- Right-hand door of a wardrobe, hinged on the right, seen from all sides when open. 15,000 a year.
- Datum: face of the right-hand wall, level with the top of the drawer fronts; x left, z up, mm.
- Opening: next door's edge at x 358.5, top panel at z 1360. Gaps 2 to 3 all round.
- The door's back lies 2 in front of the inner panels, where rubber buffers meet it; the top panel's front edge is 19 in front of that back.
- Three concealed hinges at z 100, 770 and 1260. Cups are 35 across and 11.5 deep, centred at x 24.5. Each has two screws at x 30.5, 24 above and below, entering 12.
- Knob on the front at x 305.5, z 515: tapped M4, 12 deep, held by an M4 × 25 screw from behind.
- Pull up to 30 N. Heated bedroom.

The hinge cup sets the least thickness. Its bore is 12 mm deep, and 15 mm MDF leaves 3 mm behind it, so the front stays unmarked. The same board suits the knob screw: 25 mm less 15 mm puts 10 mm of thread into a 12 mm hole. The front stays 4 mm behind the top panel's edge.

The door is 353 by 1,355 mm. That leaves 2.5 mm at the hinge side, above and below, and 3 mm beside the next door. The cup bores come 4.5 mm from the door's edge.

Screw pilots are 12.5 mm deep and also blind. The knob needs the only through hole, 4.5 mm across, and the knob covers it.

All four edges show, so all are banded. The board is sawn to 352 by 1,354 mm, and 0.5 mm of band on each edge restores the size.

CAD program (CadQuery, mm):

```python
"""Right door.

Unlike in the brief, x = 0 is the door's middle and x runs right, seen from the front.
z = 0 is the banded lower edge, 2.5 above the brief's datum; y = 0 is the front face.
"""

import cadquery as cq

WIDTH, HEIGHT = 1103, 1805
T = 15
BAND_T = 0.5  # thickness of the band on the sawn edges that are seen or handled
OVERHANG = 1.5
GLIDE_H = 4
PLINTH_H = 92
INNER = WIDTH - 2 * (OVERHANG + T)
WALL = INNER / 2
TOP_Z = HEIGHT - T
BOTTOM_Z = GLIDE_H + PLINTH_H
GAP, DOOR_GAP = 2.5, 3
FRONT_H = 157
FRONT_Z = [BOTTOM_Z + T + GAP + row * (FRONT_H + GAP) for row in range(2)]
DOOR_W = (INNER - 2 * GAP - 2 * DOOR_GAP) / 3
DOOR_Z = FRONT_Z[1] + FRONT_H + GAP
DOOR_H = TOP_Z - GAP - DOOR_Z
DOOR_X = DOOR_W + DOOR_GAP
KNOB_Z = 945
KNOB_INSET = 50
HINGE_Z = (530, 1200, 1690)
CUP_D = 35
CUP_BORE = 12
CUP_X = GAP + 22
CUP_HOLES = [(CUP_X + 6, z) for z in (-24, 24)]  # standard 48/6 pattern
PILOT_D, SCREW_L, PLATE_T, TIP_ROOM = 2.5, 14, 2, 0.5
CLEARANCE_D = 4.5

HINGE_X = WALL - DOOR_X
CUPS = [(HINGE_X - CUP_X, z - DOOR_Z) for z in HINGE_Z]
CUP_SCREWS = [(HINGE_X - x, hinge_z - DOOR_Z + z) for hinge_z in HINGE_Z for x, z in CUP_HOLES]
DOOR_KNOB = (KNOB_INSET - DOOR_W / 2, KNOB_Z - DOOR_Z)

# A board, cut short of its finished size by its band.
door = cq.Workplane("XY", origin=(0, 0, BAND_T)).box(
    DOOR_W - 2 * BAND_T, T, DOOR_H - 2 * BAND_T, centered=(True, False, False)
)

# Hinge cups and the pilot holes for their screws, from the inside face
inside = cq.Workplane("XZ", origin=(0, T, 0))
cups = inside.pushPoints(CUPS).circle(CUP_D / 2).extrude(CUP_BORE)
pilots = inside.pushPoints(CUP_SCREWS).circle(PILOT_D / 2).extrude(SCREW_L - PLATE_T + TIP_ROOM)
door = door.cut(cups).cut(pilots)

# Clearance hole for the knob's screw
knob_hole = inside.pushPoints([DOOR_KNOB]).circle(CLEARANCE_D / 2).extrude(T)
door = door.cut(knob_hole)

result = door
```
